- Frames the display on the front of an outdoor EV charger and hides what lies round the screen.
- Datum: centre of a recess 61.4 x 46.4 mm, corner radius 1, in the box's face.
- A clear window fills the recess to 1 mm below the face; this piece is fixed on top of it.
- Behind the window: an LCD module 52 x 29, centred; three lamp pipes 7.5 x 3.8 at (-16, 18), (0, 18) and (16, 18); a light sensor's pipe, 4.8 across, at (0, -17.7).
- Rain, sun, -25 to +50 °C. A car may drive over the box. 30,000 a year.

The piece carries no load but a car's wheel. The window backs it all over, and a tyre presses with some 0.25 MPa. If the box lies on its face, the piece meets the ground first and may take a wheel's whole 5 kN on its 1550 mm², some 3.2 MPa. Both are small against a strength near 50 MPa, so it can be a thin flat moulding bonded to the window. PC-ABS V0 suits an outer part of a mains product, but here it must be a UV-stabilised grade: plain PC-ABS yellows and turns brittle in the sun.

The outline is 61 x 46 mm, leaving 0.2 mm all round in the recess. At 1.5 mm thick it stands 0.5 mm proud of the face.

The screen opening is 46 x 25 mm, so the frame covers the module's edge by 3 mm at the sides and 2 mm above and below. Three slots of 7.5 x 3.8 mm match the lamp pipes. The sensor's hole is 5.4 mm, 0.3 mm more all round than its pipe, so a small shift in bonding does not shade it.

The narrowest long bar, above the lamps, is still 3.1 mm wide. The gate sits on the lower edge, where the recess hides it.

The part in OpenSCAD (millimetres):

```openscad
// Bezel.

$fn = 96;

bezel = [61, 46];
bezel_t = 1.5;
screen = [46, 25];
lamps = [for (x = [-16, 0, 16]) [x, 18]];
lamp = [7.5, 3.8];
eye = [0, -17.7];  // the light sensor that dims the display
eye_d = 5.4;

module rounded_rectangle(size, r) {
    offset(r = r)
        square([size[0] - 2 * r, size[1] - 2 * r], center = true);
}

linear_extrude(height = bezel_t)
    difference() {
        rounded_rectangle(bezel, 0.8);
        rounded_rectangle(screen, 0.5);
        for (p = lamps)
            translate(p)
                rounded_rectangle(lamp, 0.4);
        translate(eye)
            circle(d = eye_d);
    }
```
